- Job: seat a small brushless motor on top of a quadcopter's arm that is narrower than the motor's screw pattern.
- Arm: 18 mm wide, its edges rounded to 1.5 mm, so that its top is flat over 15 mm; carbon skin.
- Motor, centred on the arm: four M2 screws on a 33 mm circle, at 45 degrees to the arm. Its flange has four lobes of 4.3 mm radius round the screws, joined by hollow sides that pass 10.8 mm from the motor's axis. The shaft's end stands 0.3 mm above the mounting face and turns at up to 6,000 rpm.
- Two 2 mm pins stand 1.3 mm out of the arm, on its midline, 7.5 mm each side of the motor's axis. The flange covers them.
- Loads: 4 N of lift, 0.06 N m of torque, and about 35 N up or down in a hard landing.
- Indoors, in the propeller's wash. Four a year.

The screws sit 11.7 mm from the arm's midline and the arm ends at 9 mm, so they pass beside it and the plate overhangs by 2.7 mm to reach them. The arm's flat bears it only to 7.5 mm from the midline, and in a hard landing two screws bend it there with 73 N mm. There it is about 29 mm wide, and at 1.5 mm thick sees 6.7 MPa. Phenolic laminate carries that easily, is light and bonds to the skin.

The 1.5 mm also buries the pins, which end 0.2 mm below the flange. Their holes are 2.05 mm, so they set the motor's place while the glue cures.

The outline follows the flange with a 0.7 mm margin: 5 mm lobes round the 2.2 mm screw holes, joined by hollow sides. An 8 mm opening under the shaft leaves 1.8 mm between its end and the arm. All of it is drilled and routed from flat sheet.

The part in build123d (millimetres):

```python
"""Motor plate."""

from math import cos, pi, radians, sin, sqrt
from build123d import *

ARMS = (0, 90, 180, 270)  # front, left, rear, right
DOWEL_HOLE = 2.05
MOUNT_CIRCLE, MOUNT_HOLE = 33, 2.2
PLATE_T, PLATE_LOBE, PLATE_WAIST = 1.5, 5, 11.5
PLATE_OPENING = 8  # under the shaft's end
PLATE_DOWELS = [(-7.5, 0), (7.5, 0)]
MOUNT_HOLES = [(MOUNT_CIRCLE / 2 * cos(radians(a + 45)), MOUNT_CIRCLE / 2 * sin(radians(a + 45))) for a in ARMS]


def lobed_outline(corner, lobe, waists):
    """Four round lobes at (+-corner, +-corner), joined by hollow arcs that pass the middle at the waists (+x, +y, -x, -y).
    Returns the arcs, anticlockwise, as (start, middle, end)."""
    turned = lambda x, y, k: (x * cos(k * pi / 2) - y * sin(k * pi / 2), x * sin(k * pi / 2) + y * cos(k * pi / 2))
    hollows = []
    for k, waist in enumerate(waists):
        radius = ((waist - corner) ** 2 + corner ** 2 - lobe ** 2) / (2 * (lobe + corner - waist))
        share = lobe / (lobe + radius)
        x, y = corner + (waist + radius - corner) * share, corner * (1 - share)
        hollows.append((turned(x, -y, k), turned(waist, 0, k), turned(x, y, k)))
    tip = corner + lobe / sqrt(2)
    return [arc for k in range(4) for arc in (hollows[k], (hollows[k][2], turned(tip, tip, k), hollows[(k + 1) % 4][0]))]


PLATE_OUTLINE = lobed_outline(MOUNT_HOLES[0][0], PLATE_LOBE, [PLATE_WAIST] * 4)

with BuildPart() as plate:
    with BuildSketch():
        with BuildLine():
            for arc in PLATE_OUTLINE:
                ThreePointArc(*arc)
        make_face()
        Circle(PLATE_OPENING / 2, mode=Mode.SUBTRACT)
        with Locations(*MOUNT_HOLES):
            Circle(MOUNT_HOLE / 2, mode=Mode.SUBTRACT)
        with Locations(*PLATE_DOWELS):
            Circle(DOWEL_HOLE / 2, mode=Mode.SUBTRACT)
    extrude(amount=PLATE_T)

result = plate.part
```
